- A short shaft in a robot's wrist that takes drive from a bevel gear to a belt pulley.
- Distances run along the shaft from the bevel gears' common apex.
- Bevel gear: bore 8 mm, from 7 to 22 mm, pressed on.
- Two ball bearings 8 × 16 × 5 mm: 22 to 27 mm and 36 to 41 mm. Their inner rings turn with the shaft and must keep their distance.
- Pulley: bore 8 mm with a flat 0.5 mm deep, from 41.5 to 52.5 mm, held by a set screw.
- The mating gear's shaft, 6 mm thick, runs on through the apex square to this one and must turn freely.
- Torque 0.14 N m, 0.46 N m at peak; up to 4,400 rpm, both ways.
- Yearly need: 20.

At 0.46 N m an 8 mm shaft sees about 5 MPa of shear, so bearings and fits set its shape rather than strength.

It is 44.5 mm long, from 8 mm off the apex to the pulley's outer face. A collar of 9.525 mm fills the 9 mm between the bearings, and each inner ring stops against it from its own side. No spacer or circlip is needed.

Both journals are 8.006 mm, slightly over the bearings' bore, so the rings and the gear hold by their press fit. Chamfers of 0.4 mm lead them on. Beyond the outer bearing the shaft has a flat 0.5 mm deep, which drives the pulley; the set screw only keeps it in place.

C45 bar is turned from both ends and the flat is milled. The two journals are then ground in one holding, so that they run true to each other at 4,400 rpm.

CAD program (FreeCAD, mm):

```python
"""Roll cross shaft."""

import FreeCAD as App
import Part
from FreeCAD import Vector

JOURNAL = 0.006
SMALL_PULLEY = dict(d=18.3, teeth=20, w=11, belt=9, idler=18)
FLAT = 0.5
SHAFT_D, COLLAR_D, SHAFT_LEAD = 8 + JOURNAL, 9.525, 0.4
CHEEK_IN = 22
CHEEK_OUT = 41
SIDE_PULLEY = 41.5


def flat_on(part, d, z0, z1):
    """A flat on the +y side of a shaft."""
    return part.cut(Part.makeBox(2 * d, d / 2 + FLAT, z1 - z0, Vector(-d, d / 2 - FLAT, z0)))


def turned(profile):
    """Revolves (radius, z) points about z."""
    points = [Vector(r, 0, z) for r, z in profile]
    face = Part.Face(Part.makePolygon(points + points[:1]))
    return face.revolve(Vector(0, 0, 0), Vector(0, 0, 1), 360)


def shaft(length, low, high, flat):
    """A shaft with a collar that its bearings stop on, and a flat on its far end."""
    r, c = SHAFT_D / 2, SHAFT_LEAD
    part = turned([(0, 0), (r - c, 0), (r, c), (r, low), (COLLAR_D / 2, low), (COLLAR_D / 2, high), (r, high), (r, length - c), (r - c, length), (0, length)])
    return flat_on(part, SHAFT_D, flat, length)


SHAFT_END = SIDE_PULLEY + SMALL_PULLEY["w"]
STUB_START = 8  # where it begins, from its bevel's apex

result = shaft(*[end - STUB_START for end in (SHAFT_END, CHEEK_IN + 5, CHEEK_OUT - 5, CHEEK_OUT)])
Part.show(result)
```
